Between a soft arm's last link and its hand there is only a limp cloth tab. To keep the hand in line, a stiff nylon splint, 20 mm wide and 4 mm thick with rounded edges, lies along the link's rear face. It slides in lengthwise when the hand is fitted. Something on the link must keep it from lifting off.

Take the link's surface under the splint as datum; the splint presses it flat there. The hold is centred 46 mm from the link's end, and the hand turns about a clamp 8 mm from that end. The payload and the hand's weight give about 0.56 N m there, so the splint lifts with about 15 N. The link's air pushes it outward too, over about 700 mm² of contact: 0.13 × 700 = 91 N. The link is a polyethylene-faced cloth bag of 40 mm radius at 1.3 bar that must not be pierced. Two a year, used indoors beside people.

With no holes allowed in the bag, the hold has to be sealed to its face, so it is made of the same kind of sheet: polyethylene weave with LDPE film, 0.4 mm thick. A strip 18 mm wide is cut flat and bent hot over a form into a low bridge.

The bridge stands 4.2 mm clear of the link, which leaves the 4 mm splint 0.2 mm to slide. The filled link swells against the splint and takes up that play, so the splint goes in while the link is empty. Its top is 19 mm long between bends of 1 mm radius. The sides slope at 60°, so they open toward the link and clear the splint's full 20 mm.

A foot 5 mm long at each end is sealed to the link. At worst the strap takes all of the air's 91 N besides the 15 N lift. The 106 N is shared by two lines of weld, each 18 mm long: 106 / 36 = 2.9 N/mm. The link's own heat seals carry 0.13 × 40 = 5.2 N/mm all the time, and a seal peels from its edge, so the feet can stay short.

CAD program (CadQuery, mm):

```python
"""Splint strap. The loop on the wrist link's rear sheet in which the palm's splint lies."""

import math
import cadquery as cq

WALL = 0.4
CHEEK_T = 4
SPLINT_WIDE = 20
STRAP_R, STRAP_SLOPE = 1, 60
STRAP_BEND = (2 * STRAP_R + WALL) * (1 - math.cos(math.radians(STRAP_SLOPE)))
STRAP_SIDE = (CHEEK_T + 0.2 - STRAP_BEND) / math.sin(math.radians(STRAP_SLOPE))

thick, width, radius = WALL, 18, STRAP_R
legs = (5, STRAP_SIDE, SPLINT_WIDE - 1, STRAP_SIDE, 5)
bends = (STRAP_SLOPE, -STRAP_SLOPE, -STRAP_SLOPE, STRAP_SLOPE)


def strip_face(profile, legs, bends, heading):
    """Draw one face of a bent strip, leg by leg, with the strip's thickness on the left."""
    for leg, bend in zip(legs, (*bends, 0)):
        profile = profile.polarLine(leg, heading)
        if bend:
            face_radius = radius + thick if bend > 0 else radius
            chord = 2 * face_radius * math.sin(math.radians(abs(bend) / 2))
            along = math.radians(heading + bend / 2)
            profile = profile.tangentArcPoint((chord * math.cos(along), chord * math.sin(along)), relative=True)
            heading += bend
    return profile


end_angle = sum(bends)

# out along the underside, back along the upper face
profile = strip_face(cq.Workplane("XZ").moveTo(0, 0), legs, bends, 0)
profile = profile.polarLine(thick, end_angle + 90)
profile = strip_face(profile, legs[::-1], [-bend for bend in bends[::-1]], end_angle + 180)

result = profile.close().extrude(width / 2, both=True)
```
